Between the two cheeks of a robot's shoulder is a round well, where the cables turn from the base toward the side. It needs a lid that a fitter can take off.

All sizes are from the well's axis. The well is 84 mm in diameter. Around it runs a flat ledge out to 100.6 mm diameter, 3.04 mm below the middle of the floor, which falls off by about 1 mm toward front and rear. The ledge has four M3 threads, 6 mm deep, on a 92 mm circle at 45° to the robot's forward direction. The upper arm's hub swings more than 30 mm above.

The lid carries nothing, but someone may lean a hand on it: allow 200 N in the middle. It is visible, and the plate itself should lie level with the floor. 150 a year.

This can be a plain disc. 5052 sheet of 3.04 mm fills the ledge's depth, so the lid lies level with the middle of the floor. With 200 N at the centre of a disc resting on an 84 mm circle, the plate formula gives about 0.1 mm of sag. Ribs or a folded edge would add nothing.

The diameter is 100 mm, which leaves 0.3 mm all round for paint and for lifting the lid out. Four 3.4 mm holes on the 92 mm circle clear the M3 screws and leave 2.3 mm of metal outside them. The screw heads may stand proud, since the hub passes well above, so there are no countersinks.

Laser cutting makes the outline and holes in one go. The disc is then tumbled and painted.

The model, in FreeCAD:

```python
"""Floor cover."""

import math

import FreeCAD as App
import Part
from FreeCAD import Vector

CLEARANCE = {3: 3.4, 4: 4.5, 5: 5.5, 6: 6.6, 8: 9}

FLOOR_COVER = 100
FLOOR_COVER_T = 3.04


class Ring:
    """A circle of screws."""

    def __init__(self, pcd, count, m, start=0):
        self.pcd = pcd
        self.count = count
        self.m = m
        self.start = start

    def at(self, centre=(0, 0)):
        turns = [math.radians(self.start + 360 * k / self.count) for k in range(self.count)]
        return [(centre[0] + self.pcd / 2 * math.cos(t), centre[1] + self.pcd / 2 * math.sin(t)) for t in turns]


FLOOR_SCREWS = Ring(92, 4, 3, 45)

plate = Part.makeCylinder(FLOOR_COVER / 2, FLOOR_COVER_T)
holes = [
    Part.makeCylinder(CLEARANCE[FLOOR_SCREWS.m] / 2, FLOOR_COVER_T + 2, Vector(u, v, -1))
    for u, v in FLOOR_SCREWS.at()
]

result = plate.cut(holes)
Part.show(result)
```
